The part described here presses on the back of a welding torch's grip, along its length, inside a hand-closed jaw. Datum: the middle of the jaw, on the line of its two bars; x along the grip, z up.

- Grip's back (x, z): (−50, 12.7), (−39.5, 6), (−18, 2.5), (−3, 5), (8, 3.5), (50, 7.9). It pushes up with 3.5 kN, spread along it.
- Two arched plates, 4.76 mm thick, centred at x = ±32.63, hold this part down with 1.75 kN each at z = 11.5. Their tops are at z = 27. This part slides into them from below, and their slots are cut to suit it. Each has a dimple for a set screw in its face towards x = 0, at z = 17.5: 3.2 mm wide, and sunk outward and down at 20° to the horizontal.
- The joint must have no rattle, and must come apart with a key.
- A 30 mm knob stands 26 mm in front, at x = 0, its grip between z = 15 and 29. Fingers must reach round it.
- 400 a year, in spatter.

A plate on edge is stiff in the direction of the push and can be laser cut to the grip's outline. Its lower edge follows the given points with rounded corners.

Two slots, 4.79 mm wide, open upward from roots at z = 11.5, and the arches press on those roots. The slots are milled, as a laser can't hold their 0.03 mm of play. Least metal is left under the right slot, 5.4 mm at its middle. The grip's 35 N/mm on the 17.9 mm overhang gives 5.6 N m, and on 23 mm³ that is 240 MPa. Hence 7075-T6, yielding at about 500 MPa, in 4.76 mm plate. The figure holds only while the grip bears along its length.

The ends rise as ears to z = 27 and guide the arches up to their tops. Between them the top dips to z = 17, which gives fingers room behind the knob. From the slopes of the dip, slanted M3 tapped holes lead to the slots. Set screws there enter the arches' dimples and push each arch down onto its root, and a key backs them off.

The model, in OpenSCAD:

```openscad
// Spine, drawn flat: Y is the brief's z, and Z runs through the thickness, from the rear face at 0 towards the knob.

$fn = 180;

PLATE_T = 4.76;
SPAN = 60.5; // between the side plates
PLATE_X = (SPAN + PLATE_T) / 2;
LAP_PLAY = 0.03; // both flanks together, over the measured thickness of the lot's plate
LAP_LEAD = 0.3; // at a slot's mouth
// in a slot's corners; centre from the flank and from the root
RELIEF_R = 1;
RELIEF_IN = 0.5;
RELIEF_UP = 0.8;
HALF_LENGTH = 50.5; // of the spine
LAP_THREAD = 3;
LAP_SCREW_L = 10;
LAP_SLANT = 20;
JAW_DIMPLE_Z = 17.5;
JAW_TOP = 27;
JAW_LAP_Z = 11.5;
EAR_R = 12;
EAR_X = 24;
EAR_FILLET = 12;
DIP_X = 16.5;
DIP_Z = 17;
DIP_FILLET = 8;
KEEL = [ // the handle's back: x, height, corner radius
    [-HALF_LENGTH, 13, 2],
    [-39.5, 6, 15],
    [-18, 2.5, 20],
    [-3, 5, 20],
    [8, 3.5, 20],
    [HALF_LENGTH, 8, 7],
];

// The arc that rounds corner b, on the way from a to c.
function corner_arc(a, b, c) =
    let (
        heading = atan2(b.y - a.y, b.x - a.x),
        next = atan2(c.y - b.y, c.x - b.x),
        turn = atan2(sin(next - heading), cos(next - heading)),
        r = sign(turn) * b.z,
        setback = r * tan(turn / 2),
        centre = [
            b.x - setback * cos(heading) - r * sin(heading),
            b.y - setback * sin(heading) + r * cos(heading)
        ],
        steps = max(1, ceil($fn * abs(turn) / 360))
    )
    [for (i = [0 : steps])
        let (angle = heading + turn * i / steps)
        centre + r * [sin(angle), -cos(angle)]];

// A polygon of [u, v, corner radius], anticlockwise.
module rounded(corners) {
    n = len(corners);
    polygon([
        for (i = [0 : n - 1])
            each corner_arc(corners[(i + n - 1) % n], corners[i], corners[(i + 1) % n])
    ]);
}

// A slot for a plate of that thickness, rising from its root at the origin, with relieved corners and a lead-in.
module lap_slot(mate, depth, lead = LAP_LEAD) {
    half = (mate + LAP_PLAY) / 2;
    polygon([
        [half, 0],
        [half, depth - lead],
        [half + lead, depth],
        [half + lead, depth + 1],
        [-half - lead, depth + 1],
        [-half - lead, depth],
        [-half, depth - lead],
        [-half, 0],
    ]);
    for (side = [-1, 1])
        translate([side * (half - RELIEF_IN), RELIEF_UP])
            circle(RELIEF_R);
}

module spine_outline() {
    ear = [
        [HALF_LENGTH, JAW_TOP, EAR_R],
        [EAR_X, JAW_TOP, EAR_FILLET],
        [DIP_X, DIP_Z, DIP_FILLET],
    ];
    rounded(concat(KEEL, ear, [for (i = [2 : -1 : 0]) [-ear[i].x, ear[i].y, ear[i].z]]));
}

module spine() {
    difference() {
        linear_extrude(PLATE_T)
            difference() {
                spine_outline();
                for (x = [-PLATE_X, PLATE_X])
                    translate([x, JAW_LAP_Z])
                        lap_slot(PLATE_T, JAW_TOP - JAW_LAP_Z);
            }
        for (side = [-1, 1])
            translate([side * SPAN / 2, JAW_DIMPLE_Z, PLATE_T / 2])
                rotate([0, 90, 90 + side * (90 - LAP_SLANT)])
                    translate([0, 0, -1])
                        cylinder(h = 2 * LAP_SCREW_L, r = LAP_THREAD / 2);
    }
}

spine();
```
